Twelve of these stand radially in the two hollow rotor rings of a small aircraft and hold the thin skins to shape, so 24 are needed a year. Measured from the ring's centre and mid-plane, the upper skin's outside goes from radius 424 at z = 2 to 374 at z = 56 and the lower one's from 423 at z = −12 to 350 at z = −78, both as quarter ellipses with 0.8 mm walls. A 3 mm former lies in the mid-plane with a 3.2 mm slot from radius 386 outward; the throat's liner reaches out to 341.5 mm, and above it the upper skin curls down to z = 44.

The rib has to touch both skins along their curves and cross the former without weakening it. Laser-cut 3 mm birch plywood gives the curved edge for nothing and takes epoxy well.

Its edges follow the skins' insides with 0.15 mm left for glue. A 3.2 mm slot runs from the inner edge out to radius 386, where the former's own slot begins, so the two halves lap and lock square.

The inner edge stands at radius 346, at least 4.5 mm clear of the liner, so a rib never presses the throat out of round. The top inner corner is cut back to z = 36 to pass under the curled lip. A 36 mm hole in the lower half takes out weight where the wood is deepest.

The model, in FreeCAD:

```python
"""Side rib."""

import math
import FreeCAD as App
import Part
from FreeCAD import Vector

BOND = 0.15  # glue line
SKIN, TOP, BOTTOM = 0.8, 56, -78
SKIRT, LEAN = 4, 1  # each shell's form runs on past its rim, with this draft
LIP_Z = 44
LAP_Z = -8
LAP_IN = 1
NOSE_RING, SIDE_RING = (0, -1420), (726, 4)
RIM = [(*NOSE_RING, 440), (394, -915, -120), (372, -335, -66), (*SIDE_RING, 424), (1024, 482, 22), (0, 1250, -800)]
CROWN = [(*NOSE_RING, 375), (390, -915, -150), (338, -392, -165), (*SIDE_RING, 374), (965, 356, 20), (0, 1170, -800)]
SOLE = [(*NOSE_RING, 395), (382, -912, -150), (352, -300, -120), (*SIDE_RING, 350), (965, 392, 20), (0, 1205, -800)]
UPPER, LOWER = (RIM, CROWN, 2, TOP), ([(x, y, r - LAP_IN) for x, y, r in RIM], SOLE, LAP_Z - SKIRT, BOTTOM)
PLATE = 3  # plywood of the rib and the former
RIB_IN = 346
RIB_LAP = 386
TAB_PLAY = 0.2


def flank(shell, share, wall):
    """A shell's flank is a quarter ellipse from rim (share 0) to flat (1): its circles there, the wall's inset and the height."""
    rim, flat, foot, top = shell
    up, lean, turn = math.copysign(1, top - foot), math.radians(LEAN), math.radians(LEAN + (90 - LEAN) * share)
    inward, rise = 1 - math.cos(turn) / math.cos(lean), (math.sin(turn) - math.sin(lean)) / (1 - math.sin(lean))
    return [tuple(a + (b - a) * inward for a, b in zip(p, q)) for p, q in zip(rim, flat)], wall * (1 - inward), foot + (top - up * wall - foot) * rise


def spline(points):
    curve = Part.BSplineCurve()
    curve.interpolate(points)
    return curve.toShape()


FIT = SKIN + BOND  # from a skin's outside to what is bonded inside it
SLOT = PLATE + TAB_PLAY
circle = 3

upper, lower = ([Vector(circles[circle][2] - inset, 0, z) for circles, inset, z in (flank(shell, 0.04 + 0.12 * k, FIT) for k in range(9))] for shell in (UPPER, LOWER))
inner = Part.makePolygon([upper[-1], Vector(RIB_IN, 0, LIP_Z - 8), Vector(RIB_IN, 0, lower[-1].z), lower[-1]])
outer = Part.makePolygon([lower[0], Vector(lower[0].x, 0, -SLOT / 2), Vector(upper[0].x, 0, -SLOT / 2), upper[0]])
profile = Part.Face(Part.Wire([spline(upper), *inner.Edges, spline(lower), *outer.Edges]))

rib = profile.extrude(Vector(0, PLATE / 2, 0)).fuse(profile.extrude(Vector(0, -PLATE / 2, 0))).removeSplitter()
rib = rib.cut(Part.makeBox(RIB_LAP - RIB_IN, PLATE, SLOT, Vector(RIB_IN, -PLATE / 2, -SLOT / 2)))
rib = rib.cut(Part.makeCylinder(18, PLATE, Vector(RIB_LAP - 8, -PLATE / 2, BOTTOM / 2), Vector(0, 1, 0)))

result = rib
Part.show(result)
```
